Two ducted thrusters in a flooded pod hang from the drone's frame by this right-handed arm. Datum: pod centre, x aft, y toward the hull, z up, in mm.

- Frame: flat top at z -35.5, with tapped M5 at (29, 111) and (29, 122.5).
- Thrusters: their fins clamp from both sides on the upright plane through the pod's axis at 45 degrees between x and y. The fins' faces are 4 apart. M3 bolts cross at z 7 and 18 on the pod's axis, and a ledge on each fin rests at z 24.
- The ducts, 65.8 across, pass 36 either side of that plane.
- Pod shell: a 3.5 screw at (33, 37), into a boss 7 across with its foot at z -29.1; 2.9 pegs at (29, 62) and (29, 90).
- Room in the shell's arm: x 17 to 40, roof z -21.3 at x 28.5, falling 7 degrees toward +x. Two 4 mm motor leads share it.
- Loads: 250 N down at the pod's centre; 35 N along each duct.
- Sea water. 2,000 a year.

The hand load governs: 250 N x 111 mm is 27.8 N m at the outer M5 bolt. The part must also turn from a flat arm into an upright blade in a 6 mm gap between two ducts. A casting makes that turn in one piece, so it is A356, gravity die-cast with 2 degrees of draft and hardened to T6.

The arm is a channel 21.6 wide and about 14 high, open upward. Its 11.4 mm slot passes both leads and the M5 heads. At the bolt's hole, the section modulus of about 290 mm³ gives 96 MPa in bending. T6 yields at about 150 MPa; as cast, the alloy yields at about 90 and the arm would bend. The load also acts 29 mm to one side, so the corners see more and need a load test.

The taller leg runs on as a solid neck to the blade, and keeps the load path unbroken. The floor is 4.5 mm, and 7.5 mm round the shell's screw; spot faces take 1.1 mm off at the bolts and the screw.

The underside and the blade's faces are milled, because they set the thrusters' angle. The blade finishes at 4 mm to fit between the fins. Paint keeps the sea water off, and the stainless M5 bolts go in with barrier paste.

CAD program (CadQuery, mm):

```python
"""Pod bracket."""

import math
import cadquery as cq

UP = (0, 0, 1)
SIDES = (-1, 1)
SCREW_HOLE = 3.9
POD_Y = 149
POD_SPLIT = -33  # height of the seam between the pod shell's two halves
POD_WALL = 2.3
POD_SCREW = (33, 37)
ROOT_X = 28.5
ROOT_HEIGHT = 14
ROOT_FALL = 7  # degrees: the roof of the pod's root, which is the shell's arm, falls from the bracket's tall leg to its short one
INLET, DUCT_TOE, DUCT_RISE = (67, 16, 0), 45, 34
FIN_END = 52
FIN_FOOT = 18
FIN_TOP = 53
FIN_BOLTS = (7, 18)
BLADE_T = 4  # the bracket's blade between the two fins
BRACKET_LEG, BRACKET_WIDTH, BRACKET_SLOT, BRACKET_FLOOR, BRACKET_UNDER = 18.2, 21.6, 11.4, 4.5, POD_SPLIT - 2.5
BRACKET_MIDDLE, BRACKET_PLAY = BRACKET_LEG + BRACKET_WIDTH / 2, 0.3  # the legs end so far under the root's roof
BRACKET_CHANNEL, BRACKET_END, BRACKET_KNEE, BRACKET_FILLET = 43, 128, 12, 1.5  # the channel runs from the pod's screw to the bolts
BRACKET_BOLTS, BRACKET_PEGS, PEG_D = (26.5, 38), (62, 90), 3
BRACKET_EAR, BRACKET_EAR_END = 7.5, 47  # the floor is thicker where the pod's shell is screwed to it
CAST_DRAFT, CAST_STOCK, BRACKET_SPOT = 2, 1.1, 9
BRACKET_SEAT, EAR_SEAT = (BRACKET_UNDER + thick - CAST_STOCK for thick in (BRACKET_FLOOR, BRACKET_EAR))  # spot faces for the bolts and for the pod top's boss
NECK_SIDE, BLADE_TIP, BLADE_TOP, BLADE_STEP = 7.5, -7, 24, 1
NECK_BACK, NECK_THROAT = ((7, BLADE_TOP), (46, -23)), ((BLADE_TIP, -4), (28, BRACKET_UNDER - CAST_STOCK))


def slope(degrees):
    return math.tan(math.radians(degrees))


def duct_plane(which=1):
    """A grille's face on its pod, z out of the inlet and y upward. which: 1 the outer duct, -1 the inner."""
    toe, rise = math.radians(DUCT_TOE), math.radians(DUCT_RISE)
    out = cq.Vector(which * math.cos(toe) * math.cos(rise), which * math.sin(toe) * math.cos(rise), math.sin(rise))
    return cq.Plane((which * INLET[0], which * INLET[1], INLET[2]), cq.Vector(*UP).cross(out), out)


def blade_plane():
    """Midway between a pod's ducts: x along the pod's diagonal, y up, z toward the outer duct."""
    toe = math.radians(DUCT_TOE)
    return cq.Plane((0, 0, 0), (math.cos(toe), math.sin(toe), 0), (math.sin(toe), -math.cos(toe), 0))


def across_blade(outline, start=-120, end=60):
    """An outline along the pod's diagonal and in z, drawn out across the blade."""
    return cq.Workplane(blade_plane()).workplane(offset=start).polyline(outline).close().extrude(end - start)


def bracket_plan():
    """The casting's outline at its foot: the arm, its mitre, the neck and the knee."""
    outer, far = BLADE_T / 2 + CAST_STOCK + (BLADE_TOP - BRACKET_UNDER) * slope(CAST_DRAFT), BRACKET_LEG + BRACKET_WIDTH
    tips = [blade_plane().toWorldCoords((BLADE_TIP - 1, 0, side)).toTuple()[:2] for side in (outer, -NECK_SIDE)]
    mitre, knee = ((x, y0 + (x - x0) * slope(DUCT_TOE)) for x, (x0, y0) in zip((far, BRACKET_LEG), tips))
    return [tips[0], mitre, (far, BRACKET_END), (BRACKET_LEG, BRACKET_END), knee, tips[1]]


def under_bracket():
    """All that lies under the casting's foot and throat."""
    (tip, lip), (heel, foot) = NECK_THROAT
    return across_blade([(tip - 50, lip), (tip - 1, lip), (heel, foot), (160, foot), (160, foot - 30), (tip - 50, foot - 30)])


def cast_pocket(outline, floor):
    """A drafted hollow with a rounded foot, over a floor so thick."""
    plan = cq.Sketch().polygon([*outline, outline[0]]).vertices().fillet(2 * BRACKET_FILLET)
    return (
        cq.Workplane("XY", origin=(0, 0, BRACKET_UNDER + floor))
        .placeSketch(plan)
        .extrude(40, taper=-CAST_DRAFT)
        .faces("<Z")
        .edges()
        .fillet(BRACKET_FILLET)
    )


def bracket_casting():
    """A channel that fills the pod's root; its tall leg turns into the neck."""
    plan, foot = bracket_plan(), BRACKET_UNDER - CAST_STOCK
    roof = cq.Plane((ROOT_X, 0, POD_SPLIT + ROOT_HEIGHT - POD_WALL - BRACKET_PLAY), (1, 0, -slope(ROOT_FALL)), (slope(ROOT_FALL), 0, 1))
    (near, far), end = (BRACKET_MIDDLE + side * BRACKET_SLOT / 2 for side in SIDES), BRACKET_END + 9
    rise = (BRACKET_EAR - BRACKET_FLOOR) * slope(CAST_DRAFT)
    pockets = [cast_pocket([(near, BRACKET_EAR_END), (far, BRACKET_EAR_END), (far, end), (near, end)], BRACKET_FLOOR),
               cast_pocket([(near - rise, 0), (2 * far, 0), (2 * far, BRACKET_CHANNEL), (far + rise, BRACKET_CHANNEL), (far + rise, end), (near - rise, end)], BRACKET_EAR)]
    outline = (
        cq.Sketch()
        .polygon([*plan, plan[0]])
        .vertices(cq.selectors.NearestToPointSelector((*plan[-2], 0)))
        .fillet(BRACKET_KNEE)
    )
    over_roof = (
        cq.Workplane(roof)
        .rect(200, 300)
        .extrude(60)
        .intersect(across_blade([*NECK_BACK, (160, NECK_BACK[1][1]), (160, BLADE_TOP)]))
    )
    return (
        cq.Workplane("XY", origin=(0, 0, foot))
        .placeSketch(outline)
        .extrude(BLADE_TOP - foot, taper=CAST_DRAFT)
        .cut(over_roof)
        .cut(pockets[0])
        .cut(pockets[1])
        .cut(under_bracket())
    )


def blade_step():
    """Two points, along the diagonal and in z, of the step that stands clear of the inner duct's fin."""
    inner = duct_plane(-1)
    return [blade_plane().toLocalCoords(inner.toWorldCoords((0, y, -FIN_END - BLADE_STEP))).toTuple()[:2] for y in (FIN_FOOT, FIN_TOP + 12)]


def bracket_holes():
    """For the pod's screw, the two M5 bolts and the pod's two pegs."""
    return [(*POD_SCREW, SCREW_HOLE), *((BRACKET_MIDDLE, POD_Y - y, 5.3) for y in BRACKET_BOLTS), *((BRACKET_MIDDLE, y, PEG_D + 0.2) for y in BRACKET_PEGS)]


def bracket_seats():
    return [(x, y, z) for (x, y, _), z in zip(bracket_holes(), (EAR_SEAT, BRACKET_SEAT, BRACKET_SEAT))]


def make_pod_bracket():
    """The casting, milled on its underside and on both faces of the blade, spot-faced and drilled."""
    (low, high), blade = blade_step(), cq.Workplane(blade_plane())
    bracket = (
        bracket_casting()
        .intersect(cq.Workplane("XY", origin=(0, 0, BRACKET_UNDER)).rect(600, 400).extrude(200))
        .cut(blade.workplane(offset=BLADE_T / 2).rect(200, 200).extrude(10))
        .cut(across_blade([low, high, (-30, high[1]), (-30, low[1])], -20, -BLADE_T / 2))
    )
    for seat in bracket_seats():
        bracket = bracket.cut(cq.Workplane("XY", origin=seat).circle(BRACKET_SPOT / 2).extrude(3))
    for x, y, d in bracket_holes():
        bracket = bracket.cut(cq.Workplane("XY", origin=(x, y, BRACKET_UNDER)).circle(d / 2).extrude(BRACKET_EAR))
    return bracket.cut(
        blade.workplane(offset=-BLADE_T / 2)
        .pushPoints([(0, z) for z in FIN_BOLTS])
        .circle(3.3 / 2)
        .extrude(BLADE_T)
    )


result = make_pod_bracket()
```
